This wheel carries and turns the rear end of a pool cleaner's rubber track; it isn't driven. The belt's inner face must run at 52 mm radius. Its teeth come 32 to the turn, 4.5 mm high, 5.8 mm wide at the foot, 3.8 mm at the tip and 28 mm long.

Zero is the arm's face, from which a 10 mm stainless axle stands out. The belt's teeth lie between 5 and 33 mm, and the wheel has to guide their inboard ends. A fixed boss limits the hub at 29.5 mm, and a fixed guide ring begins at 33.5 mm. Two flanged plain bushes, 10 × 12 × 6 mm with an 18 × 1 mm flange, go in from the ends.

The belt pulls on the axle with up to 108 N, 54 N in each run, at 42 rpm, in chlorinated water and sand. The track must slide on from outboard. Yearly need: 40,000.

Loads are low: the belt pulls 19 mm out from the arm, nearer the outer bush, which takes about 74 of the 108 N, or 1.2 MPa. What counts is a true pocket shape and little wear under wet rubber and sand, so I mould it in acetal.

A 3 mm flange on the inboard side guides the teeth. From it 32 pockets run outward and stay open at the far end, so the track slides on sideways and the mould draws straight. They are 4.8 mm deep, 7 mm wide at the mouth and 4.6 mm at the floor, which leaves the teeth room to enter. The rim under them is 2.6 mm thick at the flange and 1.8 mm at the open end.

Six spokes tie the rim to a hub 26.5 mm long. With both bush flanges that makes 28.5 mm in 29.5 mm of room. The bush seats are 12 mm across and 5.2 mm deep, and the bore between them is narrower. Six 21 mm holes in the flange let sand and water through.

The model, in FreeCAD:

```python
"""Rear wheel. z = 0 is the inboard face of the flange that guides the track, 1.5 mm out from the arm's face; z points outboard."""

import math
import FreeCAD as App
import Part
from FreeCAD import Vector

DRAFT = math.tan(math.radians(0.6))
BELT_IN = 52
WHEEL_POCKETS = 32
WHEEL_WEB = 3
WHEEL_W = 31.5
WHEEL_HUB = 17.5
WHEEL_HUB_L = 26.5
WHEEL_SPOKES = 6
POCKET_MOUTH, POCKET_FLOOR, POCKET_R, WHEEL_RIM_R = 7, 4.6, 47.2, 45
WHEEL_BUSH = (10, 12, 6, 18)  # bore, outside, length and flange of the moulded plastic bush


def post(d, root, tip):
    """A boss or cored hole, d across at the height tip, that widens toward the height root."""
    wide = d / 2 + DRAFT * abs(tip - root)
    radii = (wide, d / 2) if root < tip else (d / 2, wide)
    return Part.makeCone(*radii, abs(tip - root), Vector(0, 0, min(root, tip)))


def rod(d, start, end):
    return Part.makeCylinder(d / 2, abs(end - start), Vector(0, 0, min(start, end)))


def lead_in(d, mouth, way, size=0.5):
    """A chamfer at the mouth of a bore that runs from there along way (1 or -1)."""
    radii = (d / 2 + size, d / 2)[::way]
    return Part.makeCone(*radii, size, Vector(0, 0, min(mouth, mouth + way * size)))


def running_bore(d, start, end):
    """A bore that two pins form, d across where they meet."""
    return [post(d, mouth, (start + end) / 2) for mouth in (start, end)]


def rib(middle, length, thick, root, tip):
    """A drafted rib along x, centred at x = middle, thick at the height tip."""
    more = DRAFT * (tip - root)
    x1, x2 = middle - length / 2, middle + length / 2
    wedge = Part.makeWedge(x1 - more, root, -thick / 2 - more, -thick / 2, x1,
                           x2 + more, tip, thick / 2 + more, thick / 2, x2)
    wedge.rotate(Vector(0, 0, 0), Vector(1, 0, 0), 90)
    return wedge


def sprocket(z, less):
    """The wheel's outline, with a pocket for a track tooth on +x."""
    radius = BELT_IN - less
    floor_x = POCKET_R - less
    floor_y = POCKET_FLOOR / 2 + less
    slope = (POCKET_MOUTH - POCKET_FLOOR) / 2 / (BELT_IN - POCKET_R)

    # the pocket's flank runs out to the circle
    a = 1 + slope ** 2
    b = floor_x + slope * floor_y
    c = floor_x ** 2 + floor_y ** 2 - radius ** 2
    run = (-b + math.sqrt(b ** 2 - a * c)) / a
    mouth_angle = math.atan2(floor_y + slope * run, floor_x + run)
    floor_r = math.hypot(floor_x, floor_y)
    floor_angle = math.atan2(floor_y, floor_x)

    def polar(r, angle):
        return Vector(r * math.cos(angle), r * math.sin(angle), z)

    pitch = 2 * math.pi / WHEEL_POCKETS
    corners = []
    for i in range(WHEEL_POCKETS):
        corners += [
            polar(radius, i * pitch - mouth_angle),
            polar(floor_r, i * pitch - floor_angle),
            polar(floor_r, i * pitch + floor_angle),
            polar(radius, i * pitch + mouth_angle),
        ]
    edges = []
    for i, (p, q) in enumerate(zip(corners, corners[1:] + corners[:1])):
        if i % 4 == 3:
            edges.append(Part.Arc(p, polar(radius, (i // 4 + 0.5) * pitch), q).toShape())
        else:
            edges.append(Part.LineSegment(p, q).toShape())
    return Part.Wire(edges)


bush_d, bush_l = WHEEL_BUSH[1:3]
web_top = Vector(0, 0, WHEEL_WEB)

rim = Part.makeLoft([sprocket(WHEEL_WEB, 0), sprocket(WHEEL_W, DRAFT * (WHEEL_W - WHEEL_WEB))], True, True)
rim = rim.cut(Part.makeCone(WHEEL_RIM_R - 0.4, WHEEL_RIM_R + 0.1, WHEEL_W - WHEEL_WEB, web_top))
web = rod(2 * BELT_IN, 0, WHEEL_WEB)
hub = Part.makeCone(WHEEL_HUB / 2 + 0.2, WHEEL_HUB / 2 - 0.25, WHEEL_HUB_L - WHEEL_WEB, web_top)
spoke = rib((WHEEL_RIM_R + bush_d / 2) / 2 + 0.5, WHEEL_RIM_R - bush_d / 2 - 0.5, 1.6, WHEEL_WEB, WHEEL_HUB_L - 6)
spokes = [spoke.rotated(Vector(0, 0, 0), Vector(0, 0, 1), i * 360 / WHEEL_SPOKES) for i in range(WHEEL_SPOKES)]
wheel = web.multiFuse([rim, hub] + spokes).removeSplitter()

for i in range(WHEEL_SPOKES):
    angle = math.radians((i + 0.5) * 360 / WHEEL_SPOKES)
    wheel = wheel.cut(Part.makeCylinder(21 / 2, WHEEL_WEB, Vector(32 * math.cos(angle), 32 * math.sin(angle), 0)))
for pin in running_bore(bush_d - 0.8, 0, WHEEL_HUB_L):
    wheel = wheel.cut(pin)
for mouth, way in ((0, 1), (WHEEL_HUB_L, -1)):
    wheel = wheel.cut(rod(bush_d, mouth, mouth + way * (bush_l - 0.8)))
    wheel = wheel.cut(lead_in(bush_d, mouth, way))

result = wheel
Part.show(result)
```
